- Hides and guards the ankle mechanism and cables behind the right heel of a walking exoskeleton. It moves with the foot and carries only itself and knocks from chair legs.
- Datum: centre of the ankle; x toward the other foot, y to the rear, z up.
- Screwed to the heel block's rear face, y = 146, by M4 threads at x = 32, z = -62 and -82. The block spans x = ±38.
- The sole's top is at z = -105.
- The user's heel cup reaches back to y = 55.
- Cables run down the block's inner flank, out to about x = 50.
- Inside, a round eye 60 mm across turns on an axis that falls 30 degrees to the rear from the ankle; it ends 118 mm along it. Its arm comes in from the outer side, between the lever's jaws, and swings 18 degrees each way.
- A lever bolted to the block's outer flank, x = -38, must stay free.
- Glossy, to match the leg. 200 a year.

The cover is a shell open at the front, moulded in PC-ABS with 2.5 mm walls and painted gloss black. The mould opens fore and aft, so the walls have 1 degree of draft in that direction, and the rear edges are rounded by 24 mm against knocks.

It starts at y = 62, behind the heel cup, and ends at y = 160. Sideways it runs from x = -27 to 67.5: past the cables on the inner side, and short of the lever on the outer one, where it has no wall, so that the eye's arm can swing. The bottom is open too and stops 0.5 mm above the sole at the front and, with the draft, 2.2 mm above it at the rear. The top, at z = 35.5, closes over the turning eye.

Both screws go in from behind. Their bosses reach from the rear skin to the block, and the heads sit on 3.5 mm of plastic at the bottom of wells, about 10 mm below the surface, where nothing catches on them.

The model, in CadQuery:

```python
"""Right heel cover."""

import cadquery as cq

ANKLE_HEIGHT = 140
CLEAR = {3: 3.4, 4: 4.5, 5: 5.5, 6: 6.6, 8: 9, 10: 11}
SEAT = {3: 6.5, 4: 8, 5: 9.5, 6: 11, 8: 14.5}
HEEL_REAR = 146
HEEL_COVER_SCREWS = [(-32, -62), (-32, -82)]
TREAD_T = 5
LOWER_SOLE_T = 6
CELL_T = 14
UPPER_SOLE_T = 10
CELL_Z = -ANKLE_HEIGHT + TREAD_T + LOWER_SOLE_T
SOLE_TOP = CELL_Z + CELL_T + UPPER_SOLE_T
WALL = 2.5
BOSS_D = 12
BOSS_FLOOR = 3.5
DRAFT = 1


def rear_view(y):
    return cq.Workplane("ZX", origin=(0, y, 0))  # (z, x), along y


def rectangle(x0, x1, y0, y1, r=0):
    sketch = cq.Sketch().push([((x0 + x1) / 2, (y0 + y1) / 2)]).rect(x1 - x0, y1 - y0).reset()
    return sketch.vertices().fillet(r).reset() if r else sketch


def swapped(points):
    return [(b, a) for a, b in points]


HEEL_RIM, HEEL_BACK = 62, 160


def heel_body(less):
    return (
        rear_view(HEEL_RIM)
        .placeSketch(rectangle(-200, 35.5 - less, less - 67.5, 130, 27 - less))
        .extrude(HEEL_BACK - less - HEEL_RIM, taper=DRAFT)
        .faces(">Y")
        .edges()
        .fillet(24 - less)
    )


def heel_trim():
    """The cover is open toward the sole and toward the lever."""
    return (
        rear_view(HEEL_RIM)
        .placeSketch(rectangle(SOLE_TOP + 0.5, 50, -80, 27))
        .extrude(HEEL_BACK + 1 - HEEL_RIM, taper=DRAFT)
    )


def screw_bosses(body, face, top, at):
    """Bosses from a link's face out to a cover's skin, with wells for the screw heads."""
    bosses = rear_view(face).pushPoints(at).circle(BOSS_D / 2).extrude(top - face, taper=-DRAFT)
    wells = (
        rear_view(face + BOSS_FLOOR)
        .pushPoints(at)
        .circle(SEAT[4] / 2)
        .extrude(top + 10 - face - BOSS_FLOOR, taper=-DRAFT)
    )
    bores = rear_view(face).pushPoints(at).circle(CLEAR[4] / 2).extrude(top - face)
    return body.union(bosses).cut(wells).cut(bores)


def make_left_heel_cover():
    cover = heel_body(0).cut(heel_body(WALL)).intersect(heel_trim())
    return screw_bosses(cover, HEEL_REAR, HEEL_BACK - 1, swapped(HEEL_COVER_SCREWS))


part = make_left_heel_cover()

result = part.mirror("YZ")
```
